This is the driving pulley for the wrist bend of a robot arm. The belt is an HTD 440-5M, 10 wide; the driven pulley has 32 teeth, its axis is 150 mm away, and the motor should turn four times for its three.

From the motor's face: the Ø14 shaft has a shoulder at 4 and ends at 30, with a 5 mm key, 20 long, and an M5 thread in its end. The belt runs from 19.75 to 29.75. A Ø42 steel disc and a countersunk screw close the outer end, clamp the pulley to the shoulder, and keep the belt from running off outward.

The motor gives 3.8 N m at most and 6,000 rpm, and reverses at every move. It is dry and covered, and light weight helps. We make 300 robots a year with one each.

Four turns to three with 32 teeth means 24, an outside diameter of 37.1 mm. Nearly half of them are in mesh, and the belt pulls with 3.8 / 0.0191 = 199 N, so aluminium is strong enough. I turn the blank from 6061-T6 and cut the teeth.

The length is 26.5 mm, from the shoulder to 30.5. That is 0.5 beyond the shaft's end, so the disc clamps the pulley and not the shaft.

The toothed part is 11.5 long at the outer end. Behind it the body steps up to Ø42.1, which guides the belt on the inside without a separate flange. The tooth grooves are open at the outer end, so a cutter can run in from there.

The keyway is 2.3 deep and leaves 7 mm under the grooves. The key stands 2 above the shaft, so on its 20 mm the pressure is (3.8 / 0.007) / (2 × 20) = 13.6 MPa.

The model, in CadQuery:

```python
"""Motor pulley."""

import math
import cadquery as cq

LEAD = 0.5  # lead-in chamfer
KEY = {14: (5, 2.3), 22: (6, 2.8)}  # DIN 6885: width, depth in the hub

SHAFT = 14
SHOULDER = 4
CHEEK_FLOOR = -72

BELT_PITCH = 5
CORD_LINE = 0.57
GROOVE_R = 1.6
GROOVE_DEPTH = 2.16
PULLEY_Y, PULLEY_FACE = -102.5, 11.5

# z = 0 at the outer end
count = 24
length = CHEEK_FLOOR - SHOULDER - PULLEY_Y
r = count * BELT_PITCH / math.tau - CORD_LINE

outside = [
    (r - 0.3, 0),
    (r, 0.3),
    (r, PULLEY_FACE),
    (r + 2.5, PULLEY_FACE),
    (r + 2.5, length - LEAD),
    (r + 2, length),
]
chamfered_bore = [
    (SHAFT / 2 + LEAD, length),
    (SHAFT / 2, length - LEAD),
    (SHAFT / 2, LEAD),
    (SHAFT / 2 + LEAD, 0),
]
wheel = (
    cq.Workplane("XZ")
    .polyline(outside + chamfered_bore)
    .close()
    .revolve(360, (0, 0, 0), (0, 1, 0))
)

grooves = (
    cq.Workplane("XY")
    .polarArray(r - GROOVE_DEPTH / 2 + GROOVE_R, 0, 360, count)
    .slot2D(GROOVE_DEPTH + 2 * GROOVE_R, 2 * GROOVE_R)
    .extrude(PULLEY_FACE)
)

# The room of a parallel key on the +x side of the shaft
width, depth = KEY[SHAFT]
keyway = cq.Workplane("XY").box(SHAFT / 2 + depth, width, length, centered=(False, True, False))

result = wheel.cut(grooves).cut(keyway)
```
